Design the rib that joins chest, back and head in the middle of a small humanoid robot, 300 a year. Measure forward from the back plate's front face and up from the shoulder axis. The back plate, 1.6 mm thick, has an upright slot, 7.3 × 1.9 mm, centred at 16 mm height. The chest plate, 1.6 mm thick, has its rear face 29.45 mm forward; its top edge, at 17 mm, has an open slot 1.9 mm wide and 6 mm deep. The head plate, also 1.6 mm, is centred 15.45 mm forward and has a slot 1.9 mm wide in its lower edge that ends at 16 mm height. Servo cases leave 4.4 mm on each side of the middle plane, and their leads turn through a chest window that reaches 2.8 mm above the axis. The back plate must pull off; chest and head stay for good.

Three plates must be held upright and in line in a gap 8.8 mm wide, so the rib is one flat plate on edge. I make it of 1.6 mm FR4, routed, since slots and a tab give all three joints without brackets.

At the front, a slot open downward drops over the chest to 11 mm height and leaves a prong 3.7 mm wide in front of it. In the top edge, a notch 7 mm deep takes the head. Both are 1.9 mm wide with reliefs at the floor, and both are glued. At the back, a tab 7 mm wide and 1.6 mm long plugs into its slot dry, so the back plate comes off.

The lower edge stays at 4.5 mm, clear of the window where the leads turn, and rises towards the back. The rib is 36.65 mm long and 18.5 mm high.

The model, in CadQuery:

```python
"""Neck rib. x runs to the rear, with the back plate's front face at x = -3.45; y runs up from the shoulder axis."""

import cadquery as cq

T = 1.6                     # FR4, all plates
PLAY = 0.3                  # in slots and windows: the sheet strays by 0.16, a routed edge by 0.1
SLOT = T + PLAY
ROUTER_R = 0.6              # corners of a routed outline, and the reliefs in its slots
COTTER_D = 2.5
SERVO_L = 28.5
SERVO_MID = 6.25            # output axis to the middle of the body
EAR_PITCH = 36.0
EAR_HOLES = (SERVO_MID - EAR_PITCH / 2, SERVO_MID + EAR_PITCH / 2)
BODY_SEAT = SERVO_L / 2 + 0.05                  # middle of the body to a plate that an ear passes through
CHEST_Y = -34.5                                     # front face of the chest plate: the screws in the servos' front ears, COTTER_D thick, lie against it
SHOULDER_Y = CHEST_Y - COTTER_D / 2 - EAR_HOLES[0]
BACK_Y = SHOULDER_Y + SERVO_MID + BODY_SEAT + T     # rear face
CHEST_TOP = 17.0
BACK_TOP = 23.0
HEAD_Y = -19.7
NECK = [(-38.5, 4.5), (-38.5, CHEST_TOP), (-29, CHEST_TOP), (-25.5, BACK_TOP), (BACK_Y - T, BACK_TOP), (BACK_Y - T, 9), (-10, 4.5)]
NECK_LAP_CHEST, NECK_LAP_HEAD = 11.0, 16.0
NECK_TAB_Z = 16.0
RIB_TAB_W = 7.0


def outline(corners):
    """A polygon with every corner rounded as the router leaves it."""
    return cq.Workplane("XY").polyline(corners).close().extrude(T).edges("|Z").fillet(ROUTER_R)


def lap_slot(at, angle, length=30.0):
    """Open slot of a cross lap: its floor is at the given point, with reliefs, and it runs out along +x, turned by the angle."""
    return (
        cq.Workplane("XY")
        .box(length, SLOT, T, centered=(False, True, False))
        .union(
            cq.Workplane("XY")
            .center(ROUTER_R, 0)
            .slot2D(SLOT + 2 * ROUTER_R, 2 * ROUTER_R, 90)
            .extrude(T)
        )
        .rotate((0, 0, 0), (0, 0, 1), angle)
        .translate((at[0], at[1], 0))
    )


def tab(width, length):
    """Tab that stands along +x from an edge at x = 0."""
    return (
        cq.Workplane("XY")
        .box(length + 2, width, T, centered=(False, True, False))
        .edges("|Z")
        .fillet(ROUTER_R)
        .translate((-2, 0, 0))
    )


def tab_reliefs(width):
    """Reliefs at the roots of a tab, so that its shoulders seat."""
    y = width / 2 + ROUTER_R
    return cq.Workplane("XY").pushPoints([(0, -y), (0, y)]).circle(ROUTER_R).extrude(T)


tab_at = (BACK_Y - T, NECK_TAB_Z, 0)

result = (
    outline(NECK)
    .cut(lap_slot((CHEST_Y + T - SLOT / 2, NECK_LAP_CHEST), -90))
    .cut(lap_slot((HEAD_Y + T / 2, NECK_LAP_HEAD), 90))
    .union(tab(RIB_TAB_W, T).translate(tab_at))
    .cut(tab_reliefs(RIB_TAB_W).translate(tab_at))
)
```
